Needed: 20 a year of the rotating piece that joins a small rover's wheel to its bearings and takes torque from the motor. All z are from the gearmotor's face, outward.

Two bearings, 12 mm bore and 5 mm wide, sit at z = 8 to 13 and 28 to 33 with a spacer between their inner rings. A fixed housing surrounds them. Their 21 mm outer rings slide in it: a lip at z = 33 stops them outward, and nothing holds them inward. The housing's end has an 18 mm hole, and a loose washer 15 mm inside and 1 mm thick lies on that end, reaching z = 35.5. The motor's drive piece is a hexagon 7 mm across flats, from z = 4 to 12. Motor screw heads end at z = 5.4.

The wheel has a 28.3 mm bore and seats at z = 41. Three M3 screws on a 20 mm circle come in from there and reach 5 mm deep.

Torque peaks at 0.7 N m. A bad landing gives 500 N across the axis at z = 32 plus 14 N m of tilt, and may push the wheel inward or pull it off.

One turned piece of 6061-T6 keeps journals and wheel seat true to each other. The journal is 12.01 mm for a light press in the bearings. At the outer bearing it is nearly solid and bends at most to (14 + 0.75) N m / 170 mm³ = 87 MPa.

A 14.5 mm shoulder rests on the outer bearing's inner ring at z = 33. Behind the inner bearing, an 11.5 mm groove, 1.1 wide, takes a standard circlip, so the wheel can't pull off. The flange is 28 mm in diameter and starts at z = 35.8. It stands 0.3 mm off the washer when the wheel is drawn outward. Pushed inward, it slides in with the bearings and lands on the washer; in normal running a light side push is enough for that. It is 5.2 mm thick, enough for the screws' 5 mm.

The socket is broached 7.2 mm across flats, 0.2 mm loose, so the motor shaft gets torque and no bending. The hole behind it is drilled on to z = 26, which gives the broach's chips room.

The model, in OpenSCAD:

```openscad
// Hub. z is measured from the gearmotor's face.

$fn = 96;
eps = 0.01;

BOSS_TOP = 34.5;
LIP_T = 1.5;
LEAD = 0.3;
BEARING_W = 5;
BEARING_SPAN = 20;
SHOULDER_Z = BOSS_TOP - LIP_T;
BEARINGS_Z = [SHOULDER_Z - BEARING_W - BEARING_SPAN, SHOULDER_Z - BEARING_W];
GROOVE_D = 11.5;
GROOVE_W = 1.1;
GROOVE_Z = BEARINGS_Z[0] - GROOVE_W;
THRUST_T = 1;
END_PLAY = 0.3;
SOCKET_FLATS = 7.2;
SOCKET_END = 13;
BOLT_R = 10;
HUB_D = 28;
HUB_START = 6;
HUB_SHOULDER_D = 14.5;
HUB_FACE = 41;
HUB_DRILL = 26;
HUB_DRILL_D = 7.2;
HUB_MOUTH_D = 8.6;
JOURNAL_D = 12.01;  // m6 for the 6801
HUB_BACK = BOSS_TOP + THRUST_T + END_PLAY;

bore = HUB_DRILL_D / 2;
mouth = HUB_MOUTH_D / 2;
journal = JOURNAL_D / 2;
groove = GROOVE_D / 2;

module profile() {
    polygon([
        [mouth, HUB_START],
        [journal - LEAD, HUB_START],
        [journal, HUB_START + LEAD],
        [journal, GROOVE_Z],
        [groove, GROOVE_Z],
        [groove, BEARINGS_Z[0]],
        [journal, BEARINGS_Z[0]],
        [journal, SHOULDER_Z],
        [HUB_SHOULDER_D / 2, SHOULDER_Z],
        [HUB_SHOULDER_D / 2, HUB_BACK],
        [HUB_D / 2, HUB_BACK],
        [HUB_D / 2, HUB_FACE - LEAD],
        [HUB_D / 2 - LEAD, HUB_FACE],
        [0, HUB_FACE],
        [0, HUB_DRILL + bore / tan(59)],
        [bore, HUB_DRILL],
        [bore, HUB_START + mouth - bore]
    ]);
}

module hub() {
    difference() {
        // half a facet of turn keeps the bore's corners off the socket's flats
        rotate([0, 0, 180 / $fn])
            rotate_extrude()
                profile();

        cylinder(r = SOCKET_FLATS / 2 / cos(30), h = SOCKET_END, $fn = 6);

        for (a = [0, 120, 240])
            rotate([0, 0, a])
                translate([BOLT_R, 0, HUB_BACK - eps])
                    cylinder(r = 1.5, h = HUB_FACE - HUB_BACK + 2 * eps);
    }
}

hub();
```
